We need the red upper body of a low parcel robot, 1,000 a year, for rough hire use. Datum: floor under the axle, x rearward, mm.

The body is 730 long with ends that are arcs about the datum, and 500 wide. A conveyor above dips to z 198; sockets inside reach z 192.

It rests on eight 10 mm posts with M4 threads, tops at z 149.5: (−80,±235), (105,±235), (−241,±228), (300,±181). Rubber buffers, 25 across, pass through at (±295,±75) and lean a few mm. Sockets at (−174,44) and (−200,−44) need 30 mm grommets. A 22 mm stop button sits at (324,0).

A smoked pane in front serves a sensor at z 135. Behind, a charging recess 90 wide reaches z 132.

Black skirts begin below a seam: z 66 at the corners, 78 in front, 115 over the wheels and beside the recess.

This shape has rounded corners, sunken screws and a wavy lower edge, and 1,000 a year pays for a mould. I choose PC-ABS for knocks, with 3.5 mm walls and 1.5° of draft. The top is at z 196, with its edge rounded at R30.

Each post gets a pocket open to the side, with its floor at z 158 and a well 5 mm deeper for the screw head. The underside of the well lands on the post at 149.5. Pocket walls are 3 mm, thinner than the skin, so the rounded joints make no lumps.

Ribs 2.1 mm thick and 9 mm deep stiffen the roof. At 60% of the wall they shouldn't show as sink marks.

The buffer holes are 33 mm across, which leaves 4 mm all round. The tail falls to the rear, so the button gets a level seat.

The pane is glued in a 1.8 mm rebate on a 4 mm ledge, and a slide in the mould forms that opening. The recess's edges lean 3.5°, because the mould shuts off on them.

The model, in build123d:

```python
"""Cover."""

import functools
import math
from build123d import *

BODY_R = 365  # both ends are arcs about the middle of the drive axle
BODY_W = 500
CORNER_R = 130
WAIST_Z = 95  # the three sizes above hold at this height
BODY_TOP = 196
TOP_EDGE_R = 30
TAIL_X, TAIL_DROP = 200, 14  # the top falls toward the rear
WALL = 3.5
INSIDE_R, ROOT_R = WALL / 2, WALL / 4  # where two walls meet, and at the roots of bosses
COVER_DRAFT = 1.5
SHUT_OFF = 3.5  # the upright edges of the notch lean so many degrees, as the mould parts on them
SEAM_Z = 66  # the seam of cover and skirt at the corners
SIDE_WAVE = [(0, 115), (70, 107), (160, 83), (266, SEAM_Z)]  # x, z
REAR_WAVE = [(0, 121), (45, 115), (135, 85), (230, SEAM_Z)]  # y, z
FRONT_WAVE = [(0, 78), (100, 74), (220, SEAM_Z)]  # y, z
POCKET_W, POCKET_Z, POCKET_INSET = 22, 158, 15
POCKET_FLOOR_R, POCKET_RIM_R = 1.5, 2
POCKET_WALL, WELL_WALL = 3, 2  # thinner than the skin, so that the rounded corners make no lumps
POCKET_XS = (-80, 105)
FRONT_POCKET_ANGLE, REAR_POCKET_ANGLE = 20, 58  # round the corner, from the side
WELL_D, WELL_DEPTH = 9.6, 5  # the screw heads lie under the pockets' floors
RIB_T, RIB_H, RIB_XS, RIB_YS = 2.1, 9, (-130, -45, 45, 130), (-190, -115, 115, 190)
WINDOW_HALF = [(220, 155), (206, 135), (68, 135), (52, 116)]  # y, z
WINDOW_REBATE = 1.8
WINDOW_LEDGE = 4
NOTCH_Z0 = 62
NOTCH_Z1 = 132
NOTCH_R = 5
NOTCH_SEAM_W, NOTCH_SEAM_Z = 93, REAR_WAVE[1][1]  # it is widest at the seam
COVER_LEADS = [(-174, 44), (-200, -44)]  # where the belt motor's phase and feedback cables are plugged in
BUTTON_X, BUTTON_Z, BUTTON_SEAT_D = 324, 186.5, 27  # the stop button's level seat in the tail
GROMMET_HOLE = 30
BUFFER_X = 295
BUFFER_Y = 75
BUFFER_D = 25
BAY_X = 328
BUTTON_THREAD = 22
CLEAR = {3: 3.4, 4: 4.5, 5: 5.5, 6: 6.6}
UP = (Align.CENTER, Align.CENTER, Align.MIN)
DOWN = (Align.CENTER, Align.CENTER, Align.MAX)
BOTH = (-1, 1)
FAR = 500


def on_corner(end, side, angle, inset):
    """x, y and the outward heading of a point that lies so far inside a corner of the body."""
    y = BODY_W / 2 - CORNER_R
    x = math.sqrt((BODY_R - CORNER_R) ** 2 - y**2)
    u, v = end * math.sin(math.radians(angle)), side * math.cos(math.radians(angle))
    return end * x + (CORNER_R - inset) * u, side * y + (CORNER_R - inset) * v, math.degrees(math.atan2(v, u))


POCKETS = [(x, s * (BODY_W / 2 - POCKET_INSET), s * 90) for x in POCKET_XS for s in BOTH]
POCKETS += [on_corner(end, s, angle, POCKET_INSET) for end, angle in ((-1, FRONT_POCKET_ANGLE), (1, REAR_POCKET_ANGLE)) for s in BOTH]


def slope(angle):
    return math.tan(math.radians(angle))


def drill(plane, points, diameter, depth=None):
    """Plain holes square to a plane: right through, or so deep behind it."""
    with BuildPart() as holes:
        with BuildSketch(plane):
            with Locations(*points):
                Circle(diameter / 2)
        extrude(amount=-(depth or FAR), both=depth is None)
    return holes.part


def rims(part, *circles):
    """The round edges about z that have these diameters and heights."""
    edges = part.edges().filter_by(GeomType.CIRCLE)
    return [e for e in edges for d, z in circles if abs(2 * e.radius - d) < 0.1 and (e.arc_center - Vector(0, 0, z)).length < 0.01]


def headed(places):
    return [Location((x, y, 0), heading) for x, y, heading in places]


def plan(inset):
    with BuildSketch() as outline:
        Circle(BODY_R - inset)
        Rectangle(2 * FAR, BODY_W - 2 * inset, mode=Mode.INTERSECT)
        fillet([v for v in outline.vertices() if abs(v.Y) > 1], CORNER_R - inset)
    return outline.sketch


def wave(half):
    with BuildSketch() as hump:
        with BuildLine():
            Spline(*[(-u, z) for u, z in half[:0:-1]], *half, tangents=[(1, 0), (1, 0)])
            reach = half[-1][0]
            Polyline((reach, SEAM_Z), (reach, 0), (-reach, 0), (-reach, SEAM_Z))
        make_face()
    return hump.sketch


@functools.cache
def under_seam(notch_z):
    """All that lies under the seam, which steps to notch_z in the rear notch."""
    start = SIDE_WAVE[-1][0] + 1
    with BuildPart() as below:
        with Locations((0, 0, SEAM_Z)):
            Box(2 * FAR, 2 * FAR, BODY_TOP, align=DOWN)
        extrude(Plane.XZ * wave(SIDE_WAVE), amount=FAR, both=True)
        extrude(Plane.YZ.offset(start) * wave(REAR_WAVE), amount=FAR - start, dir=(1, 0, 0))
        extrude(Plane.YZ.offset(-start) * wave(FRONT_WAVE), amount=FAR - start, dir=(-1, 0, 0))
        mouth_z = NOTCH_Z0 + NOTCH_Z1 - notch_z
        root = NOTCH_SEAM_W / 2 - abs(notch_z - NOTCH_SEAM_Z) * slope(SHUT_OFF)
        mouth = root + (NOTCH_Z1 - NOTCH_Z0) * slope(SHUT_OFF)
        with BuildSketch(Plane.YZ.offset(BAY_X)) as notch:
            Polygon((-root, notch_z), (root, notch_z), (mouth, mouth_z), (-mouth, mouth_z), align=None)
            fillet([v for v in notch.vertices() if abs(v.Y - notch_z) < 1], NOTCH_R)
        extrude(amount=FAR - BAY_X, dir=(1, 0, 0), mode=Mode.ADD if notch_z > mouth_z else Mode.SUBTRACT)
    return below.part


@functools.cache
def cover_wall(inset):
    low = SEAM_Z - 5 - inset
    with BuildPart() as wall:
        extrude(Pos(0, 0, low) * plan(inset - (WAIST_Z - low) * slope(COVER_DRAFT)), amount=BODY_TOP, taper=COVER_DRAFT)
    return wall.part


def cover_form(inset):
    """The cover's outside as one solid, or the room so far inside it."""
    top, reach, side = BODY_TOP - inset, BODY_R + 5, min(inset, POCKET_WALL)
    with BuildPart() as pocket:
        rise = BODY_TOP - POCKET_Z + 2 * WALL
        with BuildSketch(Plane((0, 0, POCKET_Z - inset + rise), (1, 0, 0), (0, 0, -1))):
            with Locations((POCKET_INSET, 0)):
                SlotCenterToCenter(2 * POCKET_INSET, POCKET_W + 2 * side + 2 * rise * slope(COVER_DRAFT))
        extrude(amount=rise, taper=COVER_DRAFT)
        fillet(pocket.faces().sort_by(Axis.Z)[0].edges(), POCKET_FLOOR_R + side)
        well = WELL_D / 2 + min(inset, WELL_WALL)
        with Locations((0, 0, POCKET_Z - inset)):
            Cone(well, well + 0.2, WELL_DEPTH, align=DOWN)
        if inset:
            fillet(rims(pocket, (2 * (well + 0.2), POCKET_Z - inset)), ROOT_R)
    with BuildPart() as form:
        add(cover_wall(inset))
        with BuildSketch(Plane.XZ):
            with BuildLine():
                Polyline((reach, top - TAIL_DROP), (reach, 0), (-reach, 0), (-reach, top), (TAIL_X, top))
                TangentArc((TAIL_X, top), (reach, top - TAIL_DROP), tangent=(1, 0))
            make_face()
        extrude(amount=FAR, both=True, mode=Mode.INTERSECT)
        crown = [e for e in form.edges() if e.bounding_box().min.Z > WAIST_Z and (e.center() - Vector(TAIL_X, 0, top)).length > 1]
        fillet(crown, TOP_EDGE_R - inset)
        skin = form.part.shell()
        with Locations(*headed(POCKETS)):
            add(pocket.part, mode=Mode.SUBTRACT)
        near = [e for e in form.edges() if any(math.hypot(e.center().X - x, e.center().Y - y) < POCKET_W for x, y, _ in POCKETS)]
        fillet([e for e in near if skin.distance_to(e.center()) < 0.01], INSIDE_R if inset else POCKET_RIM_R)
        with Locations((BUTTON_X, 0, BUTTON_Z - inset)):
            Cone(BUTTON_SEAT_D / 2 + inset, BUTTON_SEAT_D / 2 + inset + 3, BODY_TOP - BUTTON_Z, align=UP, mode=Mode.SUBTRACT)
    return form.part


def window_prism(inset, depth):
    """The window's outline, so far inside its rim, from so deep under the cover's face outward."""
    with BuildPart() as prism:
        with BuildSketch(Plane.YZ.offset(-FAR)) as outline:
            Polygon(*[(-y, z) for y, z in WINDOW_HALF], *WINDOW_HALF[::-1], align=None)
            if inset:
                offset(amount=-inset, kind=Kind.INTERSECTION)
            fillet(outline.vertices(), 1.5)
        extrude(amount=FAR - SIDE_WAVE[-1][0])
        add(cover_wall(depth), mode=Mode.SUBTRACT)
    return prism.part


@functools.cache
def cover_outside():
    return cover_form(0)


@functools.cache
def cover_room():
    ceiling = Plane((0, 0, BODY_TOP - WALL), (1, 0, 0), (0, 0, -1))
    with BuildPart() as room:
        add(cover_form(WALL))
        with BuildSketch(ceiling):
            with Locations(*[(x, 0) for x in RIB_XS]):
                Rectangle(RIB_T, 2 * RIB_YS[-1] + 20)
        extrude(amount=RIB_H, taper=1, mode=Mode.SUBTRACT)
        with BuildSketch(ceiling):
            with Locations(*[(0, y) for y in RIB_YS]):
                Rectangle(2 * TAIL_X - 10, RIB_T)
        extrude(amount=RIB_H, taper=1, mode=Mode.SUBTRACT)
    return room.part


@functools.cache
def cover_holes():
    """For the screws, the four buffers, the two grommets and the stop button."""
    with BuildPart() as holes:
        add(drill(Plane.XY.offset(POCKET_Z - 1), [p[:2] for p in POCKETS], CLEAR[5], WELL_DEPTH + WALL))
        with Locations(*[(i * BUFFER_X, j * BUFFER_Y, BODY_TOP + 1) for i in BOTH for j in BOTH]):
            Cone(BUFFER_D / 2 + 4.5, BUFFER_D / 2 + 4, 16, align=DOWN)
        add(drill(Plane.XY.offset(BODY_TOP + 1), COVER_LEADS, GROMMET_HOLE, WALL + 2))
        add(drill(Plane.XY.offset(BUTTON_Z + 1), [(BUTTON_X, 0)], BUTTON_THREAD + 0.3, WALL + 2))
    return holes.part


with BuildPart() as cover:
    add(cover_outside())
    add(cover_room(), mode=Mode.SUBTRACT)
    add(under_seam(NOTCH_Z1), mode=Mode.SUBTRACT)
    add(cover_holes(), mode=Mode.SUBTRACT)
    add(window_prism(0, WINDOW_REBATE), mode=Mode.SUBTRACT)
    add(window_prism(WINDOW_LEDGE, WALL + 1), mode=Mode.SUBTRACT)

result = cover.part
```
